Under the steel deck of a battery's base, a plastic cup encloses an electrical socket and an earth stud. This part keeps water out of both. Datum: the socket's middle, seen in plan.

- The cup's rim is 2 mm wide. Its outside is a 50 × 144 mm rectangle at the datum joined to a 140 × 104 mm one centred at x = -30 mm; outer corners have 8 mm radius.
- The socket's flange, 44 × 138 mm, is pressed up toward the deck, level with the rim.
- The socket's shroud, 26 × 120 mm with 5 mm corners, rises through a deck hole that clears it by 1.6 mm all round. It may shift within that hole.
- An M6 earth stud with nuts and a cable lug hangs from the deck at (-82, 18).
- Stops hold rim and flange 2 mm below the deck. They start 4.5 mm outside the rim.
- IP65, -10 to 40 °C; 10,000 a year.

Two joints need sealing, the cup's rim and the socket's flange, and both lie 2 mm below the same deck. One flat sheet can therefore do both jobs. I cut it from 3 mm closed-cell foam, which the stops squeeze by 33%.

The outline stands 2 mm outside the rim, short of the stops. Round the stud I open a 70 × 92 mm window, so that the earth nuts clamp on metal and not on foam. Its outer sides leave a band 8 mm wide, with 4 mm inside the rim to allow for misplacing.

The shroud's opening matches the deck's hole, 29.2 × 123.2 mm. The flange then has 7.4 mm of foam all round, and still 5.8 mm if the socket shifts fully to one side. The strip between the two openings is 9.4 mm wide and covers the flange's edge.

A steel-rule die cuts the outline and both openings at one stroke.

The model, in CadQuery:

```python
"""Link cup gasket."""

import cadquery as cq

FOAM = 3
SHROUD = (26, 120, 5)
FLOAT = 0.8
LINK_CUP = (50, 144, 8)
LINK_BAY = (140, 104, 8)
LINK_BAY_X = -30
LINK_WINDOW, LINK_WINDOW_X = (70, 92, 4), -59  # in the cup's gasket, round the earth stud


def rounded(size, grow=0, x=0):
    """A foam-thick plate of size (x, y, corner radius), grown all round."""
    return (
        cq.Workplane("XY")
        .box(size[0] + 2 * grow, size[1] + 2 * grow, FOAM, centered=(True, True, False))
        .edges("|Z")
        .fillet(size[2] + grow)
        .translate((x, 0, 0))
    )


def link_cup_outline(grow):
    # the hollow corners, where the sides of the cup meet those of the bay
    x, y = LINK_CUP[0] / 2 + grow + 1, LINK_BAY[1] / 2 + grow + 1
    hollow = cq.selectors.BoxSelector((-x, -y, -1), (x, y, FOAM + 1))
    return (
        rounded(LINK_CUP, grow)
        .union(rounded(LINK_BAY, grow, LINK_BAY_X))
        .edges("|Z")
        .edges(hollow)
        .fillet(4 - grow)
    )


result = (
    link_cup_outline(2)
    .cut(rounded(SHROUD, 2 * FLOAT))
    .cut(rounded(LINK_WINDOW, x=LINK_WINDOW_X))
)
```
